Four spindles of a rotary table are each turned by a worm and a bronze wheel, in an oil bath. Positions are along the worm from the wheel's middle, in mm.

- **Wheel:** 45 teeth, axial module 2.5, centre distance 72; one worm turn moves it one tooth.
- **Bearings:** two taper rollers 17 × 40 × 13.25 between -62 and -32, to be preloaded from their outer end; one ball bearing 17 × 40 × 12 from 32 to 44.
- **Couplings:** clamp hubs with 15 mm bores, from -83 to -72.5 and from 46.5 to 57.
- **Entry:** through a 40 mm bore.
- **Wear:** shifting the worm up to +4 must take up 0.12 of backlash.
- **Accuracy:** its lead may add 15 arcseconds at the spindle.
- **Holding:** a stopped spindle should not drive it back; standing friction is about 0.10.
- **Load:** 1500 rpm; 14.4 N m at the motor's peak.
- **Quantity:** 160 a year.

Wear has to be taken up by sliding the worm, so its two flanks have different leads, 7.74 and 7.99 mm. The thread thickens toward the taper bearings, and each millimetre of shift takes up 0.032: 0.128 over the 4 mm. Flank angles of 17.5° and 22.5° give both sides the same base pitch, so one wheel fits both.

The pitch diameter is 2 × 72 - 112.5 = 31.5. One start then climbs at 4.5°, under the friction angle of 5.7°.

Bronze wants a hard, smooth partner. The worm is turned from 31CrMoV9, with each flank cut at its own lead, then nitrided. Its seats are ground and its flanks lapped, since 15 arcseconds is only 0.004 mm at the wheel.

The thread has full height for 30 mm. Beyond that the ends taper to 24.8, under the 25.5 root, so it runs out without a feather edge. An M17 × 1 thread takes the preload nut. The 14.97 coupling ends see 22 MPa of torsion at 14.4 N m.

CAD program (build123d, mm):

```python
"""Worm. z runs to the right from the wheel's middle, and y up to the wheel."""

import math
from build123d import *

BELOW = (Align.CENTER, Align.CENTER, Align.MAX)
M17_FINE = (17, 1)
SLIP = 0.03  # off a spigot's diameter
K5 = 0.01
SHOULDER_R = 0.6
CENTRE_DEPTH = 3
EDGE = 0.5
TAPER_BEARING = (17, 40, 13.25)
WORM_BEARING = (17, 40, 12)
CIRCLIPS = {12: (11.5, 3.3, 1.8, 3.3), 14: (13.4, 3.5, 2.1, 3.5), 17: (16.2, 3.8, 2.3, 3.8)}
CIRCLIP_SLOT = 1.1
WORM_MODULE, WHEEL_TEETH, PRESSURE_ANGLE, WORM_SPAN = 2.5, 45, 20, 72  # axial module
WHEEL_D = WORM_MODULE * WHEEL_TEETH
WORM_D, WORM_LEAD = 2 * WORM_SPAN - WHEEL_D, math.pi * WORM_MODULE
FLANK_ANGLES = (17.5, 22.5)  # dual lead: both flanks keep the wheel's base pitch, and 1 to the right takes up 0.032 of backlash
FLANK_LEADS = [WORM_LEAD * math.cos(math.radians(PRESSURE_ANGLE)) / math.cos(math.radians(a)) for a in FLANK_ANGLES]
WORM_TIP_D, WORM_ROOT_D, WORM_BACKLASH = 36.5, 25.5, 0.04  # the backlash when cold, with room for worm and wheel to grow
WORM_END_D, WORM_TIP_HALF = 24.8, 15  # the ends taper to under the root, so that the thread runs out without a feather edge
THREAD_HALF = 26
NECK_HALF = 32
NECK_D = 23
NECK_R = 0.8
RIB_W = 3.5
RIB_X1 = -NECK_HALF - TAPER_BEARING[2]
RIB_X0 = RIB_X1 - RIB_W
NUT_X = RIB_X0 - TAPER_BEARING[2]
NUT_W = 10
NUT_THREAD_X, UNDERCUT_D, UNDERCUT_W = NUT_X - NUT_W - EDGE, 15.4, 2
CLIP_X, CLIP_LAND, STUB_D = NECK_HALF + WORM_BEARING[2], 2.5, 15
STUB_X = CLIP_X + CLIP_LAND
COUPLING_HUB_W = 10.5
WORM_X0, WORM_X1 = NUT_THREAD_X - COUPLING_HUB_W, STUB_X + COUPLING_HUB_W
FLIP = Rot(180, 0, 0)


def outline(points, plane=Plane.XY, radius=0):
    """A closed sketch of straight lines."""
    with BuildSketch(plane) as sketch:
        with BuildLine():
            Polyline(*points, close=True)
        make_face()
        if radius:
            fillet(sketch.vertices(), radius)
    return sketch.sketch


def stepped(start, outside, inside=(), zero=0):
    """Half the section of a turned piece that begins at start: each step is (diameter, where it ends)."""

    def side(steps):
        begins = [start] + [end for _, end in steps]
        return [(d / 2, z - zero) for (d, end), begin in zip(steps, begins) for z in (begin, end)]

    return outline(side(outside) + side(inside or [(0, outside[-1][1])])[::-1], Plane.XZ)


def rims(part, *circles):
    """The round edges about the z axis with these (diameter, z)."""
    return [e for e in part.edges().filter_by(GeomType.CIRCLE) if any(abs(e.radius - d / 2) < 1e-3 and (e.arc_center - Vector(0, 0, z)).length < 1e-3 for d, z in circles)]


def ends(part):
    """The edges of both end faces."""
    levels = part.edges().group_by(Axis.Z)
    return levels[0] + levels[-1]


def centre_holes(start, end):
    """In both ends of a shaft that is ground between centres."""
    with Locations(Pos(0, 0, start) * FLIP, Pos(0, 0, end)):
        Cone(0, CENTRE_DEPTH * math.tan(math.radians(30)), CENTRE_DEPTH, align=BELOW, mode=Mode.SUBTRACT)


def flank_z(flank, d, turn, backlash=WORM_BACKLASH):
    """Where the first or second flank of the worm's gap lies at a diameter, after so many turns."""
    half = WORM_LEAD / 4 + backlash / 2 + (d - WORM_D) / 2 * math.tan(math.radians(FLANK_ANGLES[flank]))
    return (turn - 0.25) * FLANK_LEADS[flank] + (half if flank else -half)  # a gap lies on top, in the middle


def worm_gap(turn):
    """The gap between two flanks; it widens along the worm."""
    corners = ((0, WORM_ROOT_D), (0, WORM_TIP_D + 1), (1, WORM_TIP_D + 1), (1, WORM_ROOT_D))
    return outline([(d / 2, flank_z(flank, d, turn)) for flank, d in corners], Plane.XZ).face()


seat_d, lead = TAPER_BEARING[0], sum(FLANK_LEADS) / 2
steps = [(STUB_D - SLIP, NUT_THREAD_X), (M17_FINE[0], NUT_X - UNDERCUT_W / 2), (UNDERCUT_D, NUT_X + UNDERCUT_W / 2), (seat_d, -NECK_HALF),
         (NECK_D, -THREAD_HALF), (WORM_TIP_D, THREAD_HALF), (NECK_D, NECK_HALF),
         (seat_d + K5, CLIP_X), (CIRCLIPS[seat_d][0], CLIP_X + CIRCLIP_SLOT), (seat_d, STUB_X), (STUB_D - SLIP, WORM_X1)]
with BuildPart() as worm:
    revolve(stepped(WORM_X0, steps), Axis.Z)
    chamfer(ends(worm) + rims(worm, (M17_FINE[0], NUT_THREAD_X), (seat_d, STUB_X)), EDGE)
    for end in (-THREAD_HALF, THREAD_HALF):
        tip = worm.faces().filter_by(GeomType.CYLINDER).sort_by(SortBy.AREA)[-1]
        chamfer(rims(worm, (WORM_TIP_D, end)), THREAD_HALF - WORM_TIP_HALF, (WORM_TIP_D - WORM_END_D) / 2, reference=tip)
    fillet(rims(worm, (NECK_D, -THREAD_HALF), (NECK_D, THREAD_HALF)), NECK_R)
    fillet(rims(worm, (seat_d, -NECK_HALF), (seat_d + K5, NECK_HALF)), SHOULDER_R)
    centre_holes(WORM_X0, WORM_X1)
    for turn in range(-4, 4):
        path = Edge.make_helix(lead, lead, WORM_D / 2, center=(0, 0, (flank_z(0, WORM_D, turn) + flank_z(1, WORM_D, turn)) / 2))
        sweep([worm_gap(turn), worm_gap(turn + 1)], path, multisection=True, is_frenet=True, mode=Mode.SUBTRACT)

result = worm.part
```
